Design the upright side plate of a bench heat press. Each press has two alike, 138 mm apart inside, so 3,000 a year. Measure x towards the operator from the middle of the pressing face, z up from the bench.

- 14 mm axles at (-336, 351) and (-359, 152). Each loads the plate with about 3 kN, the upper one backwards and up, the lower one forwards.
- A bed plate rests at z = 93.65, from x = -150 to 150, with 1.5 kN down at x = 0.
- Foot tabs meet the outer face at x = -434 and 98, z = 19 to 24.
- Cross members meet the inner face at the rear edge (x = -510, z = 135 to 241), at x = -506 to -458, z = 58 to 64, and at x = -496 and -390, z = 278 to 283.
- A switch, 25 x 33 mm, at (-450, 383) and a cable gland, 26 mm across, at (-445, 330) pass through.

Above z = 94 the moving head needs everything in front of x = -300. Nothing may reach further back than x = -511.

The pressing force tries to open a C, so I make the side one flat plate with the load in its plane: 6.35 mm S355, laser cut, with no bends. Rail, heel and upright are one piece, and no weld lies across the throat.

The rail is 77.65 mm high. At the throat, 333 mm behind the load, 1500 x 333 / 6380 mm³ gives 78 MPa. An 18 mm radius eases the corner there. The posts beside the upper window take bending and pull together. I chose S355 for margin there, and a load test must confirm it.

The upper window lets the switch and gland through. As it is in both plates, one cut part serves both hands. The lower window saves 0.3 kg. The axle holes are cut 13 mm and reamed to 14 after welding, so that heat can't pull the two sides out of line.

The model, in FreeCAD:

```python
"""Frame side, drawn flat: x is the brief's x, y is its height z above the bench, and the thickness runs along z."""

import math

import FreeCAD as App
import Part
from FreeCAD import Vector

HEAVY = 6.35
TOP_PIVOT, LOW_PIVOT = (-336, 351), (-359, 152)
AXLE_D = 14
REAR_X = -511
RAIL_X = 150
RAIL_Z = 16
TABLE_Z = 100


def rounded(*corners):
    """A plate through corners (x, y) or (x, y, radius)."""
    points = [Vector(c[0], c[1], 0) for c in corners]
    bends = []
    for i, corner in enumerate(corners):
        point = points[i]
        if len(corner) == 2:
            bends.append((point, None, point))
            continue
        radius = corner[2]
        back = (points[i - 1] - point).normalize()
        ahead = (points[(i + 1) % len(points)] - point).normalize()
        half = back.getAngle(ahead) / 2
        setback = radius / math.tan(half)
        middle = point + (back + ahead).normalize() * (radius / math.sin(half) - radius)
        bends.append((point + back * setback, middle, point + ahead * setback))

    edges = []
    for i, (start, middle, end) in enumerate(bends):
        edges.append(Part.LineSegment(bends[i - 1][2], start).toShape())
        if middle is not None:
            edges.append(Part.Arc(start, middle, end).toShape())
    return Part.Face(Part.Wire(edges)).extrude(Vector(0, 0, HEAVY))


rail_top = TABLE_Z - HEAVY
side = rounded((REAR_X, RAIL_Z, 50), (RAIL_X, RAIL_Z, 10), (RAIL_X, rail_top), (-358, rail_top, 18), (-335, 160, 24),
               (-364, 176, 14), (-394, 250, 110), (-347, 326, 22), (-316, 334, 18), (-316, 370, 19), (-368, 369, 20),
               (-406, 462, 62), (-482, 470, 44), (REAR_X, 436, 30))
side = side.cut(rounded((-474, 214, 10), (-416, 214, 5), (-419, 278, 120), (-393, 328, 20), (-434, 426, 22),
                        (-473, 428, 14)))
side = side.cut(rounded((-475, 90, 9), (-391, 90, 4), (-391, 162, 34), (-475, 162, 4)))
for x, y in (TOP_PIVOT, LOW_PIVOT):
    side = side.cut(Part.makeCylinder(AXLE_D / 2, HEAVY, Vector(x, y, 0)))

result = side
Part.show(result)
```
